Service staff change a vent filter through an opening in the flat rear cover of an incubator. The opening needs a lid that comes off without parts getting lost behind the bench.

From the opening's centre:
- The opening is 80 mm wide and 120 mm high.
- M4 nuts sit in the cover on the upright centreline, 71 mm below and 72 mm above. The screws have 8 mm heads, with toothed washers of 8 mm.
- Mains wiring lies behind the cover, so no gap may admit a finger, and opening the lid must take a tool.
- The screws should stay in their nuts while the lid is off.
- Lid and screw heads together may stand out 9 mm at most, because the bench is only just deep enough.
- The only load is the lid's own weight, under 2 N.
- We need 3,000 a year.

Screws that stay put call for keyholes. Each has a 4.5 mm neck for the M4 shank and, 5 mm lower, an 8.5 mm eye that passes the 8 mm head and washer. Staff loosen two screws, lift the lid 5 mm and take it off. Put back, it hangs on the screws by its own weight until they are tightened.

The lid is a flat 1 mm plate of galvanised steel, laser cut and powder coated. It has no folds: at under 2 N it needs no stiffening, and a flat plate adds only 1 mm behind the cover, plus the heads.

At 100 × 166 mm it laps the opening by 10 mm at each side, 20 mm above and 26 mm below, so no gap is left. The extra length holds the keyholes. They are placed so that 5.75 mm of metal remains beyond them at both ends. The corners are rounded to 4 mm.

The part in build123d (millimetres):

```python
"""Hatch, placed as on the incubator: z points up and -y to the rear.

The opening's centre, on the cover's outer face, is at (-31, -76, 318), 3 above the plate's centre.
"""

from build123d import *

T = 1
COVER_D = 76
HATCH_X, HATCH_Z, HATCH_W, HATCH_H = -31, 315, 100, 166


def rear(x, z, y=0):
    """A place on a face that looks to the rear; its z points out of the face."""
    return Plane((x, y, z), x_dir=(1, 0, 0), z_dir=(0, -1, 0)).location


HATCH_SCREWS = [rear(HATCH_X, HATCH_Z + v, -COVER_D) for v in (-68, 75)]


def holes(places, d, depth=4):
    with Locations(*places):
        Hole(d / 2, depth)


def keyholes(places, neck, eye, drop):
    """The neck is centred on the place, and the eye lies below it."""
    holes([p * Pos(0, -drop) for p in places], eye, 2)
    holes(places, neck, 2)
    with Locations(*[p * Pos(0, -drop / 2) for p in places]):
        Box(neck, drop, 4, mode=Mode.SUBTRACT)


with BuildPart() as hatch:
    with BuildSketch(Plane(rear(HATCH_X, HATCH_Z, -COVER_D))):
        RectangleRounded(HATCH_W, HATCH_H, 4)
    extrude(amount=T)
    keyholes(HATCH_SCREWS, 4.5, 8.5, 5)

result = hatch.part
```
